Please design the piece that stops a small motor from turning in its cradle. The motor lies level in a plastic tray and is otherwise only held down.

Datum: the motor's axis at its front face. The face has a round boss 10 mm across and two M2.5 threads, 8 mm above and 8 mm below the axis. The tray's floor is 15 mm below the axis. Two stops rise from the floor, 4 to 6 mm to each side of the axis, with their faces 1.0 mm ahead of the motor's face. A third stop, behind the motor, leaves it 0.2 mm to move back. Your part goes between. The can is 27.7 mm across.

Torque is 0.025 N·m running and about 0.035 N·m at peak, in either direction. Grease is present. There are two motors in each robot, so we need 200,000 a year.

The stops leave 1.0 mm, and the 0.2 mm behind the motor takes up the sheet's tolerance, so this is a flat plate of 1 mm steel. It is blanked and pierced in one die stroke, which keeps the holes true to the edge. Galvanised sheet needs no later coating.

The plate screws to the motor's face and stands on the floor with a foot 24 mm wide, 22 mm of it straight. At 0.035 N·m the foot's end presses with 0.035 / 0.011 = 3.2 N, which a plastic floor carries easily, whichever way the motor turns.

The top is a half circle of 12 mm radius, so it stays within the can's outline. The middle hole is 10.1 mm across and centres on the boss. The screw holes are 2.7 mm, and 1.6 mm of steel remains between them and the middle hole.

The foot's two corners are rounded by 1 mm.

The model, in CadQuery:

```python
"""Motor plate. It stands on the tray's floor and takes the motor's torque.

The origin is the motor's axis at its front face. The plate is drawn lying down: Y points up in the robot, Z ahead of the motor.
BASE_Z, FLOOR_Z and MOTOR_Z are heights in the robot, and only their differences count here.
"""

import cadquery as cq

WALL = 2.0
BASE_Z = 20.0
FLOOR_Z = BASE_Z + WALL
MOTOR_Z = 37.0
MOTOR_BOSS_D = 10.0
MOTOR_HOLES = 16.0
PLATE_T = 1.0
PLATE_W = 24.0
PLATE_FOOT = MOTOR_Z - FLOOR_Z

result = (
    cq.Workplane("XY")
    .moveTo(-PLATE_W / 2, 0)
    .lineTo(-PLATE_W / 2, -PLATE_FOOT)
    .lineTo(PLATE_W / 2, -PLATE_FOOT)
    .lineTo(PLATE_W / 2, 0)
    .threePointArc((0, PLATE_W / 2), (-PLATE_W / 2, 0))
    .close()
    .extrude(PLATE_T)
    .faces("<Y")
    .edges("|Z")
    .fillet(1)
    .faces(">Z")
    .workplane(origin=(0, 0, 0))
    .hole(MOTOR_BOSS_D + 0.1)
    .pushPoints([(0, MOTOR_HOLES / 2), (0, -MOTOR_HOLES / 2)])
    .hole(2 * 1.35)
)
```
